- Swings the left finger of a small toy claw, and takes its drive from the right link by teeth.
- Datum: the link's pivot, at mid-height of the link.
- Pivot: a fixed 6 mm post, with 8.3 mm of height between its shoulders.
- Finger: a pin 48.4 mm away, which tapers from 6.1 mm at its root to 5.9 mm at its tip, in a slot 8.5 mm high.
- The right link: an acetal sector of a 37-tooth gear, module 1, 20°, with its centre 37 mm away. Its teeth lie from 4 mm below mid-height to 2 mm above. At rest one of them points straight at this link's pivot.
- At rest the arm stands 169.3° round from the line to that centre. From there it opens 5° and closes 75°.
- Worst torque: 0.28 N m, if this finger alone is blocked.
- Greased, indoors. 40,000 a year.

Teeth and arm are one moulding, so nothing can slip between them. The mating sector is acetal, so this one is PA6: unlike plastics wear less on each other.

The swing of 80° uses 80/9.73 = 8.2 tooth pitches. Thirteen teeth cover that, with some to spare at both ends. The worst tooth load is 0.28/0.0185 = 15 N. On a face 6 mm wide it bends a tooth to about 7 MPa.

The arm is 6 mm wide and 8 mm high, and carries the full torque at about 280/47 = 6 MPa. A groove 1.6 mm wide along each face leaves walls of about 2 mm, so the arm cools evenly. The sector is hollowed to a 1.6 mm floor for the same reason.

Both bores are 6.25 mm and open slightly toward their ends, since they are drawn from both sides of the mould.

The part in CadQuery (millimetres):

```python
"""Left outer link. Its pivot is the z axis, its arm runs along +x, and its mid-height lies at z = 27."""

import math
import cadquery as cq

THIN = 1.6
SLIM = 0.6  # draft in degrees
PLAY = 0.25  # on the diameter of a plain pivot
CLAW_Z, LINK_H, LINK_W, LINK_EYE, PIVOT_R = 27, 8, 6, 5.1, 3
LINK_LOW, LINK_TOP = CLAW_Z - LINK_H / 2, CLAW_Z + LINK_H / 2
SECTOR_TEETH = 37
CLAW_MODULE = 1
BACKLASH = 0.1
LINK_L = 48.4
LINK_AIM = -79.3
LINK_GROOVE = 1.6


def polar(r, degrees):
    return r * math.cos(math.radians(degrees)), r * math.sin(math.radians(degrees))


def turned(profile, x=0):
    """A profile (r, z) revolved about the upright through x."""
    return cq.Workplane("XZ", origin=(x, 0, 0)).polyline(profile).close().revolve(360, (0, 0, 0), (0, 1, 0))


def gear_sector(module, teeth, phase, span):
    """The outline of a spur gear sector of 20 degrees with a tooth at phase; span is (first tooth, last tooth)."""
    pitch, alpha = module * teeth / 2, math.radians(20)
    base, tip, root = pitch * math.cos(alpha), pitch + module, pitch - module * 1.25
    middle, step = (base + tip) / 2, 360 / teeth

    def involute(a):
        return math.tan(a) - a

    def half(r):
        return math.degrees(
            (math.pi / 2 - BACKLASH / module) / teeth + involute(alpha) - involute(math.acos(min(1, base / r)))
        )

    outline = cq.Workplane("XY", origin=(0, 0, LINK_LOW)).moveTo(0, 0)
    for k in range(span[0], span[1] + 1):
        aim = phase + k * step
        outline = (
            outline.lineTo(*polar(root, aim - half(root)))
            .lineTo(*polar(base, aim - half(base)))
            .threePointArc(polar(middle, aim - half(middle)), polar(tip, aim - half(tip)))
            .lineTo(*polar(tip, aim + half(tip)))
            .threePointArc(polar(middle, aim + half(middle)), polar(base, aim + half(base)))
            .lineTo(*polar(root, aim + half(root)))
        )
    return outline.lineTo(*polar(root, phase + (span[1] + 1) * step - half(root))).close()


def link_eye(x):
    r = LINK_EYE
    return turned([(0, LINK_LOW), (r - 0.05, LINK_LOW), (r, CLAW_Z), (r - 0.05, LINK_TOP), (0, LINK_TOP)], x)


def link_bore(x):
    r = PIVOT_R + PLAY / 2
    return turned(
        [
            (0, LINK_LOW),
            (r + 0.4, LINK_LOW),
            (r + 0.04, LINK_LOW + 0.4),
            (r, CLAW_Z),
            (r + 0.04, LINK_TOP - 0.4),
            (r + 0.4, LINK_TOP),
            (0, LINK_TOP),
        ],
        x,
    )


# arm, widest at mid-height
w = LINK_W / 2
bar = (
    cq.Workplane("YZ")
    .polyline(
        [
            (-w + 0.05, LINK_LOW),
            (w - 0.05, LINK_LOW),
            (w, CLAW_Z),
            (w - 0.05, LINK_TOP),
            (-w + 0.05, LINK_TOP),
            (-w, CLAW_Z),
        ]
    )
    .close()
    .extrude(LINK_L)
)

# grooves in both faces of the arm
groove_l = LINK_L - 2 * (LINK_EYE + 1)
groove = (
    cq.Workplane("XY", origin=(LINK_L / 2, 0, LINK_LOW))
    .placeSketch(cq.Sketch().rect(groove_l, LINK_GROOVE).vertices().fillet(0.6))
    .extrude(LINK_H / 2 - 1, taper=SLIM)
)
arm = (
    bar.union(link_eye(0))
    .union(link_eye(LINK_L))
    .cut(groove)
    .cut(groove.mirror("XY", (0, 0, CLAW_Z)))
)

# The two outer links mesh on the centre line.
step = 360 / SECTOR_TEETH
mesh, span = LINK_AIM - 90, (-3, 9)
sector = gear_sector(CLAW_MODULE, SECTOR_TEETH, mesh + step / 2, span).extrude(CLAW_Z + 2 - LINK_LOW)
r0, r1 = LINK_EYE + 0.5, 15.4
recess = (
    cq.Workplane("XZ")
    .polyline([(r0, LINK_LOW + THIN), (r1, LINK_LOW + THIN), (r1, LINK_TOP), (r0, LINK_TOP)])
    .close()
    .revolve((span[1] - span[0] - 1.4) * step, (0, 0, 0), (0, 1, 0))
    .rotate((0, 0, 0), (0, 0, 1), mesh + (span[0] + 0.9 + 1 / 2) * step)
)

result = arm.union(sector).cut(recess).cut(link_bore(0)).cut(link_bore(LINK_L))
```
